Needed: the piece that holds a hub motor's stator on its fixed axle, 600 a year. Positions are along the axle from the stator's middle, positive outward.

- Stator: 56 mm bore, 16 mm long (−8 to +8), bonded on. Its coils begin at a radius of 32 mm and stand out past both ends.
- Axle: steel, with a knurled seat of 20.06 mm from 0 to +11.8 and a 22 mm collar that ends at 0. A bearing starts at +12.
- The motor's leads and a sensor board take up the inward side, so keep everything at 0 or beyond.
- Torque: 7 N m at peak, both ways.
- The winding's heat leaves mainly through this piece and the axle.
- The stator must end up centred lengthwise without a gauge.

Heat and the knurl both point to aluminium: it conducts well, and the steel knurl can bite into it. The piece is a disc, turned from 6061 and then drilled.

It is 10 mm thick, from the axle's collar at 0 to just short of the bearing. The stator sits on the first 8 mm, at 55.92 mm diameter, which leaves 0.08 mm for adhesive. A 60 mm flange behind it stops the stack's end at +8, so the stator centres itself. The flange stays 2 mm inside the coils.

Half the stack's length is enough to bond. 7 N m at 28 mm radius is 250 N, and over some 1,300 mm² that is 0.2 MPa. At the middle, the 20 mm bore presses on the 20.06 mm knurl up to the collar.

Six 10 mm holes on a 38 mm circle take out about a fifth of the mass and leave 4 mm of metal inside and outside them.

The part in CadQuery (millimetres):

```python
"""Stator carrier."""

import cadquery as cq

STACK = 16
STATOR_BORE = 56
CARRIER_SEAT, CARRIER_T, CARRIER_FLANGE, CARRIER_HOLE, CARRIER_PCD = 20, 10, 60, 10, 38
GLUE_PLAY = 0.08


def turned(profile):
    """The half section of a round piece, from corners (diameter, z)."""
    return cq.Workplane("XZ").polyline([(d / 2, z) for d, z in profile]).close()


CARRIER_OUT = [(STATOR_BORE - 1.2, 0), (STATOR_BORE - GLUE_PLAY, 0.6), (STATOR_BORE - GLUE_PLAY, STACK / 2), (CARRIER_FLANGE, STACK / 2), (CARRIER_FLANGE, CARRIER_T)]
CARRIER_IN = [(CARRIER_SEAT + 1, 0), (CARRIER_SEAT, 0.5), (CARRIER_SEAT, CARRIER_T)]
CARRIER_HOLES = 6

carrier = (
    turned(CARRIER_OUT + CARRIER_IN[::-1])
    .revolve(360, (0, 0, 0), (0, 1, 0))
    .faces(">Z")
    .workplane(origin=(0, 0, 0))
    .polarArray(CARRIER_PCD / 2, 0, 360, CARRIER_HOLES)
    .hole(CARRIER_HOLE)
)

result = carrier
```
